Shoppers watch a robot through this pane, which sits inside a hinged steel hood. Heights are from the floor, depths from the hood's front face. The opening is 852 mm wide. It starts 1033 mm up, follows the front, bends back over the top and ends 465 mm deep. The hood is 1.5 mm sheet, its top is at 1700 mm and its outer bend radius is 170 mm. Inside, tubes leave 911 mm of width, a cross tube begins 488 mm deep, and a lip lies at 1005 mm. The hood swings up 55° for each handover, so weight counts. The pane must be clear in front and above, must stop hands, and may warm by 20 °C. It is bonded to the hood on 1 mm acrylic foam tape, which gives as the pane grows. Twelve are made each year.

One bent pane gives a clear view without a joint at the corner. Acrylic is the choice: glass of the same thickness would weigh twice as much on a hood that is lifted every time, and could not be bent in a simple form.

The blank is cut flat by laser, then bent hot through 90° over a form. Its outer radius is 167.5 mm, and its front and top lie 2.5 mm behind the hood's outer faces: 1.5 mm for the sheet and 1 mm for the tape. With the hood's inner radius of 168.5 mm it would touch the steel all the way round and leave the tape no room. At 33 times the thickness the bend stays optically calm.

The pane overlaps the opening by 12 mm on every side for bonding, which makes it 876 mm wide. Over 20 °C it grows about 1.2 mm, and 17 mm are free to the tubes on each side. At 5 mm thick it weighs 5.6 kg.

CAD program (build123d, mm):

```python
"""Window."""

from build123d import *

HIGH = 1700
SHEET = 1.5
BEND = 1.5
CURVE = 170
WINDOW_HALF, WINDOW_SILL, WINDOW_END, WINDOW_LAP, WINDOW_THICK = 426, 1033, 465, 12, 5
WINDOW_TAPE = 1  # foam tape between hood and pane


def outline(points, plane=Plane.XY):
    """A face through points (u, v); a third number rounds that corner."""
    face = Face(Wire.make_polygon([Vector(p[0], p[1]) for p in points]))
    for p in points:
        if len(p) > 2 and p[2]:
            face = face.fillet_2d(p[2], [face.vertices().sort_by_distance((p[0], p[1], 0))[0]])
    return plane * (face if face.normal_at().Z > 0 else -face)


def across_x(x):
    """Sketch plane for (y, z), looking along +x."""
    return Plane.YZ.offset(x)


def folded(points, plane, length, thick=SHEET, radius=BEND, mode=Mode.ADD):
    """Sheet along a line of points (u, v), lying to its left, drawn out along the plane's normal. A third number is that bend's outer radius."""
    line = [Vector(p[0], p[1]) for p in points]
    lefts = [(b - a).normalized().rotate(Axis.Z, 90) for a, b in zip(line, line[1:])]
    near, far = [], []
    for p, here, before, after in zip(points, line, lefts[:1] + lefts, lefts + lefts[-1:]):
        turn, outer = before.cross(after).Z, p[2] if len(p) > 2 else radius + thick
        radii = (0, 0) if abs(turn) < 1e-6 else (outer, outer - thick) if turn > 0 else (outer - thick, outer)
        across = here + (before + after) * (thick / (1 + before.dot(after)))
        near.append((here.X, here.Y, radii[0]))
        far.append((across.X, across.Y, radii[1]))
    extrude(outline(near + far[::-1], plane), length, dir=plane.z_dir, mode=mode)


half, inset = WINDOW_HALF + WINDOW_LAP, SHEET + WINDOW_TAPE
with BuildPart() as window:
    folded([(WINDOW_END + WINDOW_LAP, HIGH - inset), (inset, HIGH - inset, CURVE - inset), (inset, WINDOW_SILL - WINDOW_LAP)], across_x(-half), 2 * half, WINDOW_THICK)

result = window.part
```
